- Ties the upper ends of two wafer supports together inside a pod, and steadies them from the roof.
- Positions are from the wafers' axis, y rearwards; heights from the load port's plane.
- Supports end at height 292, with M4 threads at (±155.5, −20) and (±146, 95). A wedge about 3.5 thick, from (±138, 63) to (±127, 84), rises 3 further.
- Two spigots come down through the roof at (±30, 8). They are 7.85 across at the tip, end at height 300.5 and have an M4 thread from below.
- When a hoist lifts the pod, the spigots rise by about 1.1 against the supports. This piece must follow and not carry the pod.
- Roof: height 304.7 within 45 of the axis, 298.7 elsewhere. The piece passes under it raised by 1.8.
- Touches no wafer; no metal, no grease; washed and dried at 60 °C.
- 50,000 a year.

The piece has to hold the supports at their spacing yet give way upwards. A plate 3 thick does both: it is stiff in its plane and bends out of it. Dissipative PC is enough, as no wafer touches it, and injection moulding forms it without slides.

Only the middle has room for height. There a ring, 85 across and 3 thick, rises to 302.5, with R1.5 at its root. Two sockets inside it, bored 8.05 and 2 deep, take the spigots, and PEEK screws come up from below.

Slots with 0.1 of play locate the supports' wedges, and four more PEEK screws hold them. Three windows, one in the ring and two in the wings, let wash water and air through.

The 1.1 of bending is an estimate. How much of the hoist's pull strays into this plate has to be tested.

The part in CadQuery (millimetres):

```python
"""Cassette top."""

from math import radians, tan
import cadquery as cq

DRAFT = 1
FIT_DRAFT = 0.6
PLATE = 3
ROOT_R = 1.5
CLEAR = 4.4
BOSS = 8.5
HEAD_SEAT = 2
SPIGOT_D = 8
POST_X = 155.5
POST_FRONT = -42
POST_BACK = 2
BACK_CURVE = [(POST_X, POST_BACK), (149.5, 40), (129, 84)]
SHELF_EDGE = [(125.2, 83), (137.5, 22), (142.5, -41)]
BACKSTOP = (137.7, 63)
SUPPORT_Z1 = 292
SUPPORT_BOSSES = [(POST_X, -20), (146, 95)]
SIDE_END = 95
BASE_R = 163
DRUM_R = 42.5
DRUM_Z = 302.5
BRIDGE = [(30, -15), (140, POST_FRONT), (161, POST_FRONT), (161, 8), (153, 102), (137, 102), (115, 89)]
ROOF_SPIGOTS, SPIGOT_Z = [(30, 8), (-30, 8)], DRUM_Z - 2  # off centre, so that the flange fits one way only
SUPPORT_SCREWS = [(s * x, y) for x, y in SUPPORT_BOSSES for s in (1, -1)]


def level(z):
    """A workplane at that height."""
    return cq.Workplane("XY", origin=(0, 0, z))


def both_sides(points):
    """An outline that is symmetric about x = 0, from its right half."""
    return [*points, *[(-x, y) for x, y in reversed(points)]]


def turned(*points):
    """A solid of revolution through (r, z) points."""
    return cq.Workplane("XZ").polyline(points).close().revolve(360, (0, 0), (0, 1))


def ring(r0, r1, z0, z1):
    """A round rib, r0 to r1 at z0, that thins toward z1."""
    lean = abs(z1 - z0) * tan(radians(FIT_DRAFT))
    return turned((r0, z0), (r1, z0), (r1 - lean, z1), (r0 + lean, z1))


def screw_seat():
    """The hole for a PEEK screw that points up, and the room for its head below z = 0."""
    r = BOSS / 2
    return turned((0, HEAD_SEAT + 1), (CLEAR / 2, HEAD_SEAT + 1), (CLEAR / 2, 0), (r, 0), (r + 0.2, -10), (0, -10))


def shelf(z0, height):
    return (
        level(z0)
        .moveTo(*SHELF_EDGE[-1])
        .lineTo(POST_X, POST_FRONT)
        .lineTo(*BACK_CURVE[0])
        .threePointArc(*BACK_CURVE[1:])
        .lineTo(*SHELF_EDGE[0])
        .threePointArc(*SHELF_EDGE[1:])
        .wire()
        .extrude(height)
    )


def backstop(z0, height):
    """The right support's wedge, whose outline the slots follow."""
    return (
        level(z0)
        .polyline([SHELF_EDGE[0], BACKSTOP, (POST_X, BACKSTOP[1] - 2), (POST_X, SIDE_END), (SHELF_EDGE[0][0], SIDE_END)])
        .close()
        .extrude(height)
        .intersect(shelf(z0, height))
    )


top = SUPPORT_Z1 + PLATE
height = DRUM_Z - SUPPORT_Z1

bridge = (
    level(SUPPORT_Z1)
    .circle(2 * BASE_R)
    .extrude(PLATE)
    .union(ring(DRUM_R - PLATE, DRUM_R, top, DRUM_Z))
    .edges(
        cq.selectors.BoxSelector(
            (-DRUM_R - 1, -DRUM_R - 1, top - 0.1), (DRUM_R + 1, DRUM_R + 1, top + 0.1), boundingbox=True
        )
    )
    .fillet(ROOT_R)
)

outline = (
    level(SUPPORT_Z1)
    .polyline(both_sides(BRIDGE))
    .close()
    .extrude(height)
    .union(level(SUPPORT_Z1).circle(DRUM_R).extrude(height))
)
# windows for wash water and drying air
drum_window = level(SUPPORT_Z1).rect(30, 2 * (DRUM_R - PLATE) - 8).extrude(height).edges("|Z").fillet(12)
side_windows = (
    level(SUPPORT_Z1).pushPoints([(-90, 32), (90, 32)]).rect(64, 40).extrude(height).edges("|Z").fillet(12)
)
bridge = bridge.intersect(outline.cut(drum_window).cut(side_windows))

# sockets for the flange's spigots
bridge = bridge.union(level(top).pushPoints(ROOF_SPIGOTS).circle(13.5 / 2).extrude(DRUM_Z - top, taper=DRAFT))
bridge = bridge.cut(
    level(SPIGOT_Z).pushPoints(ROOF_SPIGOTS).circle((SPIGOT_D + 0.05) / 2).extrude(DRUM_Z - SPIGOT_Z)
)
for x, y in ROOF_SPIGOTS:
    bridge = bridge.cut(screw_seat().translate((x, y, SPIGOT_Z - HEAD_SEAT)))

# the slots and screw holes that take both supports
slot = (
    backstop(SUPPORT_Z1, PLATE)
    .faces(">Z")
    .wires()
    .toPending()
    .offset2D(0.1)
    .extrude(-PLATE, combine=False)
)
bridge = bridge.cut(slot).cut(slot.mirror("YZ"))
top_seat = screw_seat().rotate((0, 0, 0), (1, 0, 0), 180)
for x, y in SUPPORT_SCREWS:
    bridge = bridge.cut(top_seat.translate((x, y, SUPPORT_Z1 + HEAD_SEAT)))

result = bridge
```
